A square, see-through, single-use bottle holds 250 mL of sterile culture medium under a screw cap. Heights are from the bench.
- Fits a 60 mm square pocket with R5 corners; stands on a 10° slope.
- Marked every 25 mL.
- Hangs on rails 36 mm apart, 4 mm thick, with 2 mm of flat ledge each side.
- Tight cap: edge at 115.3 mm, touching nothing below; rim seat at 141; sealing bead Ø32.0 at 137.6, needing 0.2 mm squeeze a side; plain bore Ø35.1 above 129.5.
- Thread: 38-430, right-hand, Ø37.2, pitch 4.23. Its bearing flank starts at 121, 45° from a panel's normal. The cap's thread (crests Ø35.6) starts half a turn lower; free within 2.5 turns.
- 280 N on the rim; 0.95 bar leak test.
- −80 to 50 °C, electron beam, ethanol.
- 500,000 a year on a small tool budget.

The medium must be seen and the tools kept cheap, so this is PET blown from a tube in one two-part mould, with a 1.5 mm mean wall. The halves part at opposite corners, which lets all four panels draw without draft.

At 58.6 mm across flats it has 0.7 mm a side in the pocket. The inside section of 3,065 mm² puts the ticks 8.16 mm apart. The heel radius of 6.5 mm leaves footing 22.8 mm from the centre, enough for the slope.

A blown inside face is too rough a fit for the cap's bead. The rim is therefore faced and the mouth bored to 31.6 mm, 4 mm deep, with a 30° lead-in. The lip is 34.2 mm outside and enters the cap's plain bore freely.

The thread runs 1.5 turns, so the cap is off after about two. The 43 mm collar keeps 2.25 mm of flat on the worse rail, and its top lies 1.2 mm below the cap. Corner stress in the leak test needs proving.

The part in build123d (millimetres):

```python
"""Bottle. The bottle; left solid, it is the room in the blow mould."""

from math import copysign, pi, radians, tan
from build123d import *

FLATS, CORNER_R = 58.6, 7
BLEND_R = 6.5  # heel, and the arch between panel and shoulder
SHOULDER_Z, SHOULDER_R = 106, 2  # where the 45 degree shoulder meets the neck
WALL = 1.5
RECESS_D, RECESS_H, RECESS_R = 40, 1.5, 5  # base recess, shallow enough to leave two mould halves
TICKS, TICK_ML = 10, 25
PANEL_Z = 42  # half way up the straight part of the body, where its inside has this section
SECTION = (FLATS - 2 * WALL) ** 2 - (4 - pi) * (CORNER_R - WALL) ** 2
TICK_LENGTHS, TICK_W, TICK_DEPTH, TICK_FLANK = (12, 7), 1, 0.3, 50
NECK_D = 34.7
COLLAR_D, COLLAR_Z, COLLAR_H, COLLAR_R = 43, 112.3, 1.8, 0.6
RIM_Z = 141
LIP_D, LIP_H, LIP_BREAK = 34.2, 4, 0.15  # pouring lip
WAIST_D, WAIST_DOWN, WAIST_FOOT = 33.4, 6, 11  # under the rim
MOUTH_D, MOUTH_LEAD, LEAD_ANGLE, RUN_OUT_ANGLE = 31.6, 0.6, 30, 20
PITCH, THREAD_D = 4.23, 37.2
CREST_W, BEARING_ANGLE, BACK_ANGLE = 0.8, 10, 33
NECK_TURNS = 1.5
NOSE_ANGLE = 15
THREAD_Z, THREAD_START = 121, 45  # the neck's thread ends on the mould's parting


def make_thread(root, tip, turns):
    """A thread from radius root to tip, with tapered ends; the tip of its bearing flank starts on +x at z = 0."""
    way = copysign(1, tip - root)  # the neck's bears downward, the cap's upward
    foot = root - way * WALL / 3
    bearing, back = ((tip - foot) * tan(radians(angle)) for angle in (BEARING_ANGLE, BACK_ANGLE))
    with BuildPart() as thread:
        with BuildLine() as path:
            Helix(PITCH, turns * PITCH, root)
        with BuildSketch(Plane.XZ):
            Polygon((foot, -bearing), (tip, 0), (tip, way * CREST_W), (foot, way * CREST_W + back), align=None)
        sweep(path=path.line, is_frenet=True)
        ends = thread.faces().sort_by(SortBy.AREA)[:2].sort_by(Axis.Z)
        for end, angle in zip(ends, (-NOSE_ANGLE, 360 * turns + NOSE_ANGLE)):
            point = Vector(foot, 0, way * CREST_W / 2 + PITCH * angle / 360).rotate(Axis.Z, angle)
            loft([end, Vertex(*point)])
    return thread.part


def make_form(inset=0):
    """Body and neck as one solid on z = 0; inset by the wall, it is the room inside, open at the top."""
    neck, lip, top = NECK_D / 2, LIP_D / 2, RIM_Z + 2 * inset
    with BuildPart() as form:
        with BuildSketch():
            RectangleRounded(FLATS - 2 * inset, FLATS - 2 * inset, CORNER_R - inset)
        extrude(amount=top)
        # Base, shoulder, neck, pouring lip and base recess
        with BuildSketch(Plane.XZ) as profile:
            with BuildLine():
                Polyline((RECESS_D / 2, 0), (FLATS, 0), (FLATS, SHOULDER_Z + neck - FLATS), (neck, SHOULDER_Z),
                         (neck, RIM_Z - WAIST_FOOT), (WAIST_D / 2, RIM_Z - WAIST_DOWN), (lip, RIM_Z - LIP_H),
                         (lip, top), (-inset, top), (-inset, RECESS_H))
                TangentArc((-inset, RECESS_H), (RECESS_D / 2, 0), tangent=(1, 0))
            make_face()
            fillet(profile.vertices().sort_by_distance((RECESS_D / 2, 0))[0], RECESS_R)
            fillet(profile.vertices().sort_by_distance((neck, SHOULDER_Z))[0], SHOULDER_R)
            if inset:
                offset(amount=-inset, kind=Kind.INTERSECTION)
        revolve(axis=Axis.Z, mode=Mode.INTERSECT)
        # Arches and heel
        shoulder = form.faces().filter_by(GeomType.CONE).sort_by(SortBy.AREA)[-1]
        arches = shoulder.edges().filter_by(lambda e: e.bounding_box().max.Z < SHOULDER_Z - 2 * SHOULDER_R)
        heel = form.faces().sort_by(Axis.Z)[0].outer_wire().edges()
        fillet(arches + heel, BLEND_R - inset)
    return form.part


def mouth(radius):
    """The mouth's outline (r, z) from the rim: lead-in, sealing bore, and a cone that runs out to radius."""
    bore, foot = MOUTH_D / 2, RIM_Z - LIP_H
    return [(bore + MOUTH_LEAD * tan(radians(LEAD_ANGLE)), RIM_Z), (bore, RIM_Z - MOUTH_LEAD), (bore, foot),
            (radius, foot - (bore - radius) / tan(radians(RUN_OUT_ANGLE)))]


hollow = True

room = make_form(WALL)
held = room.split(Plane.XY.offset(PANEL_Z), Keep.BOTTOM).volume
with BuildPart() as bottle:
    add(make_form())
    if hollow:
        # Rim's outer edge, the room inside and the mouth
        chamfer(bottle.edges().group_by(Axis.Z)[-1], LIP_BREAK)
        add(room, mode=Mode.SUBTRACT)
        with BuildSketch(Plane.XZ):
            Polygon(*mouth(0), (0, RIM_Z), align=None)
        revolve(axis=Axis.Z, mode=Mode.SUBTRACT)
    add(Pos(0, 0, THREAD_Z) * Rot(0, 0, THREAD_START) * make_thread(NECK_D / 2, THREAD_D / 2, NECK_TURNS))
    # Collar, rounded at its edge and its root
    with BuildSketch(Plane.XZ) as collar:
        with Locations((NECK_D / 2, COLLAR_Z + COLLAR_H / 2)):
            Rectangle((COLLAR_D - NECK_D) / 2, COLLAR_H, align=(Align.MIN, Align.CENTER))
            Rectangle(WALL / 2, 2 * COLLAR_H, align=(Align.MAX, Align.CENTER))
        fillet(collar.vertices().sort_by(Axis.Y)[2:-2], COLLAR_R)
    revolve(axis=Axis.Z)
    # Ticks, long at each 50 mL, with flanks that leave the mould
    with BuildSketch(Plane.YZ.offset(-FLATS / 2)):
        for k in range(1, TICKS + 1):
            with Locations((0, PANEL_Z + (1000 * k * TICK_ML - held) / SECTION)):
                Rectangle(TICK_LENGTHS[k % 2], TICK_W)
    extrude(amount=TICK_DEPTH, taper=TICK_FLANK, mode=Mode.SUBTRACT)

result = bottle.part
```
